Design the support that holds the outer end of a rocker's 20 mm pivot pin in a small transport vehicle, 300 a year. Taking heights from the floor and lengths rearward from the wheel axle, the pin is at 185 long and 65 high, the base plate's top at 38 high, the underside of a machinery deck at 200 high, and a bulkhead's face at 250 long. The bulkhead's 6 mm tab reaches forward to 196 just under the deck. A castor sweeps an 89 mm radius about a point 305 long and 28 mm inboard of the support's inner face, up to 122 high, and its mounting shoe, between 122 and 134 high, reaches forward to 200 and rocks 2.4° about the pin. The pin pushes up with 2 kN, more over bumps or under a one-sided load.

Between base plate, bulkhead and deck there is room for a full-height plate, so one flat piece of laser-cut S235 holds the pin and also stands under the deck's edge. It is 10 mm thick: 2,000 N on 20 × 10 mm is 10 MPa, which leaves plenty for bumps.

The rear edge follows what moves there. It stops at 216 mm beside the castor, whose circle comes forward only to 220 mm where the plate stands; rocking takes about 1 mm of that gap. It then steps forward to 192 mm round the shoe. The shoe's upper edge travels about 3 mm as it rocks, so 5 mm remain. Above 145 mm the plate reaches back to the bulkhead for its weld, with a notch round the tab. Inner corners in the shoe's recess have 8 mm radii.

A window 45 mm wide takes out weight ahead of the pin and leaves 17 mm of metal beside the hole. The pin's hole is reamed only after welding, so that heat cannot pull it out of line. The laser cuts it at 19 mm, because a hole cut at the finished 20 mm would leave the reamer nothing to cut.

CAD program (FreeCAD, mm):

```python
"""Pivot web. Lies flat; x counts along the vehicle. It stands between the base plate and the deck, and is notched round the bulkhead's tab, the castor and its shoe."""

import FreeCAD as App
import Part
from FreeCAD import Vector

BASE_Z = 30
BASE_T = 8
BASE_TOP = BASE_Z + BASE_T
BULKHEAD_Y = 250
TAB_END = 196
DECK_Z = 200
CASTOR_Y = 305
CASTOR_H = 122
CASTOR_WELL = 182
ARCH_TOP = 141
PIVOT_Y = 185
PIVOT_Z = 65
SHOE_FROM = 200
PIN_D = 20
REAM = 1  # left on the hole's diameter, to be reamed out after welding
BLOCK_T = 10
WEB_FROM = 95


def upright_edges(shape):
    return [e for e in shape.Edges if abs(e.CenterOfMass.z - BLOCK_T / 2) < 0.01]


def window(xs, ys, r):
    """A rounded rectangle between two values on each axis, as thick as the web."""
    box = Part.makeBox(abs(xs[1] - xs[0]), abs(ys[1] - ys[0]), BLOCK_T, Vector(min(xs), min(ys), 0))
    return box.makeFillet(r, upright_edges(box))


def round_holes(d, points):
    return [Part.makeCylinder(d / 2, BLOCK_T, Vector(x, y, 0)) for x, y in points]


well, shoe, under, over = CASTOR_Y - CASTOR_WELL / 2 + 2, SHOE_FROM - 8, CASTOR_H - 8, ARCH_TOP + 4
points = [(WEB_FROM, BASE_TOP), (well, BASE_TOP), (well, under - 20), (shoe, under), (shoe, over), (BULKHEAD_Y, over), (BULKHEAD_Y, DECK_Z), (WEB_FROM, DECK_Z)]
outline = Part.makePolygon([Vector(x, y, 0) for x, y in points + points[:1]])
web = Part.Face(outline).extrude(Vector(0, 0, BLOCK_T))
corners = [
    e for e in upright_edges(web)
    if shoe - 1 < e.CenterOfMass.x < well + 1 and PIVOT_Z < e.CenterOfMass.y < DECK_Z
]
web = web.makeFillet(8, corners)
web = web.cut(window((TAB_END - 4, BULKHEAD_Y + 10), (DECK_Z - 22, DECK_Z + 10), 5))
web = web.cut(window((WEB_FROM + 20, PIVOT_Y - 25), (BASE_TOP + 24, DECK_Z - 22), 15))
web = web.cut(round_holes(PIN_D - REAM, [(PIVOT_Y, PIVOT_Z)]))

result = web
Part.show(result)
```
